A drone's thin ABS canopy is held down by screws from below, through the floor of the lower hull. A driver only reaches those screws well inboard of the canopy's edge, so something must bridge the distance.

Take the screw's axis at the height of the hull's seam as datum. The floor's inner face is 40.3 mm below it. The floor is 1.7 mm thick, with a 3.4 mm hole for an M3 x 8 screw. The canopy's skirt is 66.3 mm outboard at seam height; its inner face is flat here and leans inward by 16° as it rises. The skirt starts 0.3 mm above the seam, and the roof leaves 22 mm.

The canopy weighs under a kilogram with all it carries, and shakes in flight. It comes off for service, so the thread must last. Six per craft, 300 a year.

Three jobs meet here: a foot on the floor, a thread for the screw, and a face that fits the leaning skirt. At 300 a year, printing in PA12 gives all three in one piece without a mould.

A 12 mm column stands on the floor and runs from 40.3 mm below the seam to 20 mm above it. The screw pulls it straight down, so the thin floor is clamped rather than bent.

A 4 mm hole, 9 mm deep, takes a heat-set M3 insert, which outlasts a thread cut in nylon.

A 3 mm rib reaches from the column to the skirt. Its lower edge drops toward the column, so it is deepest where the bending is greatest.

The rib ends in a pad, 16 mm wide, 17 mm high and 2.9 mm thick, tilted 16° to lie flat on the skirt. It is bonded there, which leaves the canopy's outside without screw heads. The pad starts 3 mm above the seam, clear of the skirt's edge.

The model, in CadQuery:

```python
"""Canopy stay. Bonded to the canopy's skirt; its foot stands on the lower hull's floor."""

import math
import cadquery as cq

SEAM_Z = 722
FLOOR_Z = 680
CANOPY_WALL = 1.6
HULL_WALL = 1.7
SKIRT_LEAN = 16
STAY_IN, STAY_D = 68, 12  # the canopy's six stays

foot, low, top = FLOOR_Z + HULL_WALL - SEAM_Z, 3, 20
lean = math.tan(math.radians(SKIRT_LEAN))
skirt = STAY_IN - CANOPY_WALL * math.hypot(1, lean)

post = cq.Workplane("XY", origin=(0, 0, foot)).circle(STAY_D / 2).extrude(top - foot)
web = (
    cq.Workplane("XZ")
    .polyline([(0, -12), (skirt - 3, low), (skirt - 1 - top * lean, top), (0, top)])
    .close()
    .extrude(1.5, both=True)
)
pad = (
    cq.Workplane("XZ")
    .polyline([
        (skirt - low * lean, low),
        (skirt - top * lean, top),
        (skirt - 3 - top * lean, top),
        (skirt - 3 - low * lean, low),
    ])
    .close()
    .extrude(8, both=True)
)
bore = cq.Workplane("XY", origin=(0, 0, foot)).circle(4 / 2).extrude(9)

result = post.union(web).union(pad).cut(bore)
```
